The upper half of our dog ball needs a rigid shell under its foam, which also holds the top pivot. Heights are from the ball's centre along the axis.

The pivot is an oil-filled bronze bush, 6 x 9 x 4 mm, with its outer end at z = 28.8. A steel pin turns in it, and its nose pushes on whatever lies at z = 28.8 with 1.9 N. The core below stays within a sphere of radius 26.8 and, but for the pin, below z = 24.

At the mouth, a light ring is bonded in with UV-cured glue. Its collar has an outside radius of 30.05 from z = 2.75 to 5.0, above a shoulder at z = 2.75. The lower half's neck reaches z = 7.4 at radius 27.65, and the thread on it stands out to radius 28.75. The foam cover's hollow follows the shell's outside, with its pole pad, ribs and skirt, and is 0.05 mm larger for glue; over the dome its radius is 30.05 mm.

Design for a 300 N bite, 480 N sideways on the bush in a drop, and splashes. Output is 60,000 a year.

Clear PC suits both jobs: it stands up to bites, and UV reaches the glue through it. The dome is 2.2 mm thick and 1 mm clear of the core.

The bush sits in a 9.1 mm socket as a slip fit. A press fit would hold the PC in tension next to oil, and that invites cracks. After moulding, a hot tool turns the socket's rim in by 0.5 mm over the bush to keep it there. The socket's wall is 1.5 mm, and its floor is closed, 1.8 mm thick, so it takes the pin's thrust and keeps water out.

The mouth is a skirt about 1 mm thick with a bore radius of 30.12, which leaves room for glue round the collar. Everything is open along the axis, so a straight-pull mould makes it. Six ribs outside key the foam.

The model, in build123d:

```python
"""Upper liner."""

from functools import cache
from math import acos, atan2, cos, hypot, radians, sin, sqrt, tan
from build123d import *

BAND_H = 5.5
RIM_Z = BAND_H / 2
DRAFT = 0.5
LEAD_IN = 0.3
LINER_R, LINER_WALL = 30, 2.2
ROOM_R = LINER_R - LINER_WALL
GLUE = 0.05  # bond line
THREAD_D = 57.5
THREAD_PLAY = 0.25
NUT_R = THREAD_D / 2 + THREAD_PLAY
NECK_BORE, NECK_TOP = 26.2, 7.4
LEDGE_Z, LEDGE_R = -4.6, 31.5  # the light ring is screwed down on it
SKIRT_R, SKIRT_KNEE = 31.15, (30.7, 7.6)
LAP_R, LAP_TOP = 30.05, 5.0  # the light ring's collar, inside the upper liner's skirt
KEYS, KEY_FROM, KEY_TO, KEY_W, KEY_H = 6, 9, 18, 1.3, 1.0  # ribs that key each cover
SOCKET_Z = 24.5
SOCKET_FLOOR = 28.8
SOCKET_WALL = 1.5
POLE_PAD_R, POLE_PAD_Z = 5.5, 30.6  # backs each socket
PIVOT_BUSH, PIVOT_PLAY, STAKE_W = (6, 9, 4), 0.1, 0.5  # ISO 2795 bore, outside, length; it slips in, and the boss's rim is heat-staked over it
PIVOT_Z, PIVOT_BORE_R = SOCKET_FLOOR - PIVOT_BUSH[2], (PIVOT_BUSH[1] + PIVOT_PLAY) / 2
PIVOT_MOUTH_R = PIVOT_BORE_R + PIVOT_BUSH[2] * tan(radians(DRAFT + 0.05))


def at_height(r, z):
    """The point of a sphere's outline at height z."""
    return sqrt(r * r - z * z), z


def tangent_from(point, r):
    """Where a line from the point touches the upper part of a sphere's outline."""
    a = atan2(point[1], point[0]) + acos(r / hypot(*point))
    return r * cos(a), r * sin(a)


def round_off(sketch, r, *corners):
    """Fillets the corners of the sketch in hand that lie at these places."""
    fillet([sketch.vertices().sort_by_distance(corner)[0] for corner in corners], r)


@cache
def liner_outside(side, grow=0.0):
    """A liner's outer form with its key ribs; grown by the bond line, it is the hollow of the cover."""
    r = LINER_R + grow
    pad = (POLE_PAD_R + grow, side * (POLE_PAD_Z + grow))
    foot = (pad[0] + 1.5, side * at_height(r, pad[0] + 1.5)[0])
    with BuildPart() as form:
        with BuildSketch(Plane.XZ) as outline:
            with BuildLine():
                if side > 0:
                    corner = (SKIRT_KNEE[0] + grow, SKIRT_KNEE[1])
                    rim = [(SKIRT_R + grow, RIM_Z), (SKIRT_R + grow - 0.05, LAP_TOP + 0.5), corner, tangent_from(corner, r)]
                else:
                    corner = (NECK_BORE + LINER_WALL + grow, LEDGE_Z - grow)
                    rim = [(LEDGE_R + grow, -RIM_Z), (LEDGE_R + grow - 0.05, LEDGE_Z - grow), corner, at_height(r, -11)]
                Polyline(foot, pad, (0, pad[1]), (0, side * RIM_Z), *rim)
                RadiusArc(rim[-1], foot, -side * r)
            make_face()
            round_off(outline, 0.8 - grow, corner, foot)
        revolve(axis=Axis.Z)
        with BuildPart(mode=Mode.PRIVATE) as keys:
            with BuildSketch(Plane.XY.offset(side * 21)):
                with PolarLocations((KEY_FROM + KEY_TO) / 2, KEYS, 30):
                    SlotOverall(KEY_TO - KEY_FROM + 2 * grow, KEY_W + 0.3 + 2 * grow)
            extrude(amount=side * 10, taper=1)
            Sphere(r + KEY_H, mode=Mode.INTERSECT)
        add(keys.part)
    return form.part


@cache
def make_upper_liner():
    """As it is once its rim is staked over the pivot bush."""
    bore = PIVOT_BORE_R
    with BuildPart() as liner:
        add(liner_outside(1))
        with BuildSketch(Plane.XZ) as room:  # lap for the light ring, dome, and the socket of the pivot bush
            with BuildLine():
                corner = (NUT_R - 0.03, NECK_TOP - 0.1)
                boss = at_height(ROOM_R, bore + SOCKET_WALL + 0.1)[::-1]
                Polyline(boss, (bore + SOCKET_WALL, SOCKET_Z), (bore - STAKE_W, SOCKET_Z), (bore - STAKE_W, PIVOT_Z), (PIVOT_MOUTH_R, PIVOT_Z), (bore, SOCKET_FLOOR),
                         (0, SOCKET_FLOOR), (0, RIM_Z), (LAP_R + GLUE + 0.2, RIM_Z), (LAP_R + GLUE + 0.02, RIM_Z + LEAD_IN), (LAP_R + GLUE - 0.02, LAP_TOP + GLUE), (NUT_R, LAP_TOP + GLUE),
                         corner, tangent_from(corner, ROOM_R))
                RadiusArc(tangent_from(corner, ROOM_R), boss, -ROOM_R)
            make_face()
            round_off(room, 0.8, boss, corner)
            round_off(room, 0.25, (bore, SOCKET_FLOOR))
        revolve(axis=Axis.Z, mode=Mode.SUBTRACT)
    return liner.part


result = make_upper_liner()
```
